Design the mount that joins a drone's motor to the end of its arm, a carbon tube 40 mm outside and 37 inside. Datum: where the motor's upright axis crosses the tube's; x runs outward.

Above, a controller box 58 mm wide seats at 22 mm. Four M4 screws at x ±22, y ±25 pass up through it into the motor. Leads rise from the tube into its opening, x 5 to 35 and 20 wide. Below, a sprayer bracket seats at 34 mm on four M4 screws at x -2 and 21, y ±5.5. Its recess is 26.4 mm wide from x = -18 to 28.2; beyond, as far as x = 31, only a slot 18.6 wide runs on, above 30.3 mm. The sprayer's 3 mm lead leaves downward at x = 38. A lamp cover closes the end at x = 50, with a 38.3 mm spigot and two M3 screws 25.5 mm down, y ±5.25.

Loads: 190 N of lift and 9 N m about the motor's axis. The motor must stay upright. 4,000 a year.

Ring, motor seat, clamping ear and bracket seat all run along the arm, so one extruded section in 6063 gives them together. It is cut to 92 mm, and bores, holes, slots and one end of the lower pad are machined.

The extruded bore is 38.6 mm, which takes the lamp's spigot. From the inner end it is opened to 40.04 mm for 46 mm, and the tube butts on the step that remains. A 4 mm slit through the ear and two M4 screws at x -35 and -25 close the ring on the tube. Taken at the ends of that 46 mm grip, 9 N m makes about 200 N.

Friction alone shouldn't keep the motor upright, so a dog-point screw on each side, at x = -2, enters a hole in the tube. The motor's screws come from below, and 8 mm spot faces make room for their heads. These cut 2.5 mm into the ring's sides, and leave 1 mm of wall over the tube at x = -22 and 1.7 mm at x = 22. Of the grip's 160 mm² of wall on each side that takes 13, which the ring can spare. The lower pad is cut back at x = 28 to suit the bracket.

CAD program (OpenSCAD, mm):

```openscad
// Tube clamp.

$fn = 96;
eps = 0.01;

SIDES = [-1, 1];
PITCH = [[3, 0.5], [4, 0.7]];
CLEAR = [[3, 3.4], [4, 4.5]];
TUBE_END = 4;
// the tube butts on the step between bore and core
CLAMP_FROM = -42;
CLAMP_TO = 50;
CLAMP_D = 47;
CLAMP_BORE = 40.04;
CLAMP_CORE = 38.6;
// a dog-point screw on each side clocks the clamp on the tube
LOCATE_X = -2;
DIMPLE_X = 15;
CLAMP_FLANGE = [13, 22];
EAR_W = 18;
EAR_DROP = 30;
SLIT = 4;
// the atomiser's seat
PAD_W = 26;
PAD_DROP = 34;
PAD_END = 28;
CLAMP_SCREWS = [-35, -25];
CLAMP_SCREW_Z = -25.5;
MOUNT_SCREWS = [for (x = [-22, 22], y = [-25, 25]) [x, y]];
LEAD_SLOT = [5, 35, 20];  // from, to and width of the leads' way up into the box
BOX_W = 58;
LAMP_SCREW_Y = 5.25;
SHOE_SCREWS = [for (x = [-2, 21], y = [-5.5, 5.5]) [x, y]];
ATOMISER_LEAD_X = 38;

// A hole up along Z from the origin, open at its start.
module drill(d, depth) {
    translate([0, 0, -eps]) cylinder(d = d, h = depth + eps);
}

// A blind thread, and its core hole three pitches deeper.
module tap(d, depth) {
    pitch = lookup(d, PITCH);
    drill(d, depth);
    drill(d - pitch, depth + 3 * pitch);
}

module block(x0, x1, y0, y1, z0, z1) {
    translate([x0, y0, z0]) cube([x1 - x0, y1 - y0, z1 - z0]);
}

// The extruded section, in (y, z), with the motor's seat on top and the atomiser's below.
module clamp_section() {
    low = CLAMP_FLANGE[0];
    high = CLAMP_FLANGE[1];
    difference() {
        union() {
            circle(d = CLAMP_D, $fn = 192);
            // flange, its lower corners rounded
            hull() {
                for (side = SIDES)
                    translate([side * (BOX_W / 2 - 1), low + 1]) circle(1);
                translate([-BOX_W / 2, low + 1]) square([BOX_W, high - low - 1]);
            }
            // ears, running on into the pad
            translate([-EAR_W / 2, -EAR_DROP - 1]) square([EAR_W, EAR_DROP + 1]);
            // pad
            hull()
                for (side = SIDES, z = [-PAD_DROP + 0.5, -EAR_DROP - 0.5])
                    translate([side * (PAD_W / 2 - 0.5), z]) circle(0.5);
        }
        translate([-BOX_W / 2, high]) square([BOX_W, 10]);
        circle(d = CLAMP_CORE, $fn = 192);
    }
}

// The tube's seat, with a lead-in chamfer at its mouth.
module bore() {
    r = CLAMP_BORE / 2;
    depth = TUBE_END - CLAMP_FROM;
    translate([CLAMP_FROM, 0, 0]) rotate([0, 90, 0])
        rotate_extrude($fn = 192)
            polygon([[0, -eps], [r + 0.5 + eps, -eps], [r, 0.5], [r, depth], [0, depth]]);
}

module lead_slot() {
    start = LEAD_SLOT[0];
    stop = LEAD_SLOT[1];
    wide = LEAD_SLOT[2];
    translate([start, -wide / 2, 10])
        linear_extrude(20)
            offset(r = 6) offset(delta = -6) square([stop - start, wide]);
}

difference() {
    translate([CLAMP_FROM, 0, 0]) rotate([90, 0, 90])
        linear_extrude(CLAMP_TO - CLAMP_FROM) clamp_section();

    bore();
    block(PAD_END, CLAMP_TO + eps, -PAD_W, PAD_W, -PAD_DROP - eps, -EAR_DROP);
    block(CLAMP_FROM - eps, CLAMP_TO + eps, -SLIT / 2, SLIT / 2, -PAD_DROP - eps, -10);
    lead_slot();
    translate([ATOMISER_LEAD_X, 0, -PAD_DROP]) drill(6, 20);

    for (p = MOUNT_SCREWS) {
        translate([p[0], p[1], 0]) drill(lookup(4, CLEAR), 30);
        // room for the screw's head below the flange
        translate([p[0], p[1], CLAMP_FLANGE[0] - 40]) cylinder(d = 8, h = 40 - eps);
    }

    for (x = CLAMP_SCREWS) translate([x, 0, CLAMP_SCREW_Z]) {
        rotate([-90, 0, 0]) drill(lookup(4, CLEAR), EAR_W / 2 + eps);
        rotate([90, 0, 0]) drill(4, EAR_W / 2 + eps);
    }

    for (side = SIDES) {
        translate([CLAMP_TO, side * LAMP_SCREW_Y, CLAMP_SCREW_Z])
            rotate([0, -90, 0]) tap(3, 6);
        translate([LOCATE_X, 0, 0])
            rotate([-90 * side, 0, 0]) drill(4, CLAMP_D);
        translate([DIMPLE_X, side * CLAMP_D / 2, 0])
            rotate([90 * side, 0, 0]) drill(3, 1.5);
    }

    for (p = SHOE_SCREWS)
        translate([p[0], p[1], -PAD_DROP]) tap(4, 8);
}
```
